- Covers a laptop's friction hinge, clamps it to the rear wall and stops the lid when it lies flat.
- Datum: the hinge axis; y to the rear, z up, x from the hinge's middle.
- The hinge band is 23 mm wide and curls round the axis to 2.97 mm radius. Its flat tail hangs to z = -20, with its rear face at y = 2.97.
- Two M3 screws go through the tail at x ±6.5, z = -14.5.
- The lid turns round the cover in a notch 38.6 mm wide, with its edge 6 mm from the axis. The flat lid's edge leans 2 degrees and ends 4.8 mm below the axis.
- The top cover is at z = -8.
- Leads run down at x = 15.2 on one side, left or right.
- Stop load: 0.56 N m, or 140 N at 4 mm below the axis.
- Two a machine, 120,000 a year.

Clamping the hinge rules out plastic, which would creep under the screws and let the tail work loose. The cover is die-cast in A380 aluminium and painted.

A hood of 5 mm radius goes over the axis and leaves 1 mm to the turning lid. Its channel clears the band's curl by 0.2 mm at the top and 0.4 mm in front, so only the tail is clamped and the curl keeps its own grip on the shaft. The channel runs the full 37.4 mm, past both ends of the band, so leads can pass on either side and one casting serves left and right.

Below the axis the back thickens into a block 36 mm wide. Its rear face leans 2 degrees like the lid's edge, so they meet over about 36 x 1.7 mm, and 140 N gives 2.3 MPa. The screw heads sit on 1.4 mm of metal in recesses, out of the lid's way.

The model, in FreeCAD:

```python
"""Hinge cover. Its thick back is clamped on the band's tail, and stops the lid when this lies flat."""

from math import radians, tan
import FreeCAD as App
import Part
from FreeCAD import Vector

PALM = 32
PLAY = 0.2
AXIS_Z = 40
FACE = 6
LID_DRAFT = 2
HINGE_WIDE = 37.4
NOTCH_Y = 6
HOOD_R = 5
SHAFT = 4
BAND_T = 1
BAND_GRIP = 0.06
BAND_LOW = -20
BAND_HOLES = [(-6.5, -14.5), (6.5, -14.5)]

HOOD_LOW, HOOD_BACK, HOOD_SEAT, HOOD_STOP = PALM + 0.1 - AXIS_Z, (SHAFT - BAND_GRIP) / 2 + BAND_T, 1.4, 36

lean, outside = tan(radians(LID_DRAFT)), 10


def arch(r, y=0):
    """A round top over a straight back and a leaning front, as wide as the hinge."""
    x = -HINGE_WIDE / 2
    start, end = Vector(x, y - r, 0), Vector(x, y + r, 0)
    round_top = Part.Arc(start, Vector(x, y, r), end).toShape()
    sides = Part.makePolygon([
        end,
        Vector(x, y + r, HOOD_LOW),
        Vector(x, y - r + HOOD_LOW * lean, HOOD_LOW),
        start,
    ])
    return Part.Face(Part.Wire([round_top, sides])).extrude(Vector(HINGE_WIDE, 0, 0))


def hood_channel():
    """Clear of the band's curl; only the tail is clamped."""
    return arch(HOOD_BACK + PLAY, -PLAY)


# The hood's ends draw in by 1 degree towards the top
top = HINGE_WIDE / 2 - (HOOD_R - HOOD_LOW) * tan(radians(1))
corners = [(-HINGE_WIDE / 2, HOOD_LOW), (HINGE_WIDE / 2, HOOD_LOW), (top, HOOD_R), (-top, HOOD_R)]
outline = Part.makePolygon([Vector(x, -outside, z) for x, z in corners + corners[:1]])
ends = Part.Face(outline).extrude(Vector(0, 2 * outside, 0))
hood = arch(HOOD_R).common(ends)

# The thick back
draw = (outside - HOOD_BACK) * tan(radians(2))
back = Part.makeWedge(
    -HOOD_STOP / 2, HOOD_BACK, BAND_LOW, BAND_LOW + draw, -HOOD_STOP / 2 + draw,
    HOOD_STOP / 2, outside, -3, -3 - draw, HOOD_STOP / 2 - draw,
)

# The face that stops the lid
stop = [(NOTCH_Y + (FACE - max(z, -FACE)) * lean, z) for z in (0, -FACE, BAND_LOW)]
corners = [*stop, (outside, BAND_LOW), (outside, 0)]
outline = Part.makePolygon([Vector(-HINGE_WIDE / 2, y, z) for y, z in corners + corners[:1]])
beyond_stop = Part.Face(outline).extrude(Vector(HINGE_WIDE, 0, 0))


def drafted_pins(d, depth):
    """Pins at the band's holes, from the outside inwards, narrowing by 2 degrees."""
    r = d / 2
    return [
        Part.makeCone(r, r - depth * tan(radians(2)), depth, Vector(x, outside, z), Vector(0, -1, 0))
        for x, z in BAND_HOLES
    ]


# Screw holes and the seats of the heads
holes = drafted_pins(3.9, outside)
seats = drafted_pins(6.4, outside - HOOD_BACK - HOOD_SEAT)

result = hood.fuse(back).cut(hood_channel()).cut(beyond_stop)
for pin in holes + seats:
    result = result.cut(pin)
result = result.removeSplitter()
Part.show(result)
```
